Design the hand lever that locks a 58-way control plug onto its socket. The plug's hood is 196 mm long, 54 mm wide and 79 mm high. Measured along the hood from its cable end and up from its open edge, a pivot pin of 7.8 mm stands out of each side at (111, 42). The socket has a domed peg on each side at (101, 12), which passes an 8 mm wide slot in the hood. The lever must snap over both pegs, rest on the hood when locked, and swing up by about 105° to free them. It works indoors beside 220 V wiring, so it must be flame-retardant. Yearly need: 1,500.

The lever has to reach both sides of the hood and spring outward over the pegs, so I make it a stirrup: two cheeks joined by a grip. Glass-filled PA6 of V0 grade is stiff, yet lets the cheeks flex, and one moulding gives the whole shape.

Each cheek has an 8 mm pivot hole and a broad lobe with an 8 × 13 mm window that drops over the peg. The grip's end is about 115 mm from the pivot and the peg about 32 mm, so the hand gains more than three to one. A rib under the grip lands on the hood's top when the lever is locked.

The cheeks are 60.6 mm apart outside. Inside they are drafted by 0.6°, so the core between them draws out; this makes them about 2.4 mm thick at the pegs and over 3 mm near the grip. Two slides form their outsides and holes.

The part in build123d (millimetres):

```python
"""Plug lever. A stirrup whose lobes spring over the socket's domed pegs; its cheeks are drafted inside."""

from build123d import *

PLUG_L = 196
PLUG_W = 54
PLUG_H = 79
PLUG_PIVOT = (111, 42)
PLUG_LEVER_T = 3
PLUG_PEG = (101, 12)
PLUG_PEG_WINDOW = (8, 13)
PIVOT_D = 8


def outline(*corners):
    """A polygon; a third number rounds that corner."""
    with BuildSketch() as sketch:
        Polygon(*[c[:2] for c in corners], align=None)
        for c in corners:
            if len(c) == 3:
                fillet(sketch.vertices().sort_by_distance((c[0], c[1], 0))[0], c[2])
    return sketch.sketch


def side_on(x):
    """Sketch plane (y, z); it extrudes toward +x."""
    return Plane.YZ.offset(x)


def face_on(y):
    """Sketch plane (x, z); it extrudes toward the front."""
    return Plane.XZ.offset(-y)


LEVER_GRIP = [(168, 96), (186, 97.5), (186.4, PLUG_H), (188.6, PLUG_H), (189, 97.8), (209.5, 99.6), (209.5, 102.4), (168, 98.8)]


def lever_core():
    """The room between the cheeks."""
    w = PLUG_W / 2
    return extrude(side_on(0) * outline((-w - 1.2, -20), (w + 1.2, -20), (w - 0.15, 110), (0.15 - w, 110)), 2 * PLUG_L)


w, t = PLUG_W / 2 + 0.3, PLUG_LEVER_T
with BuildPart() as lever:
    with BuildSketch(face_on(w + t)):
        add(outline((72, 47, 12), (84, 14, 12), (133, 4), (143, 38, 20), (206, 72, 4), (210, 104, 3), (166, 99, 3), (162, 82, 3)))
        with Locations((103, 12)):
            Circle(30)
        with Locations(PLUG_PIVOT):
            Circle(PIVOT_D / 2, mode=Mode.SUBTRACT)
        with Locations(PLUG_PEG):
            RectangleRounded(*PLUG_PEG_WINDOW, 2, mode=Mode.SUBTRACT)
    extrude(amount=2 * (w + t))
    add(lever_core(), mode=Mode.SUBTRACT)
    extrude(face_on(w + 1) * outline(*LEVER_GRIP), 2 * w + 2)  # the grip, and the rib that it rests on

result = lever.part
```
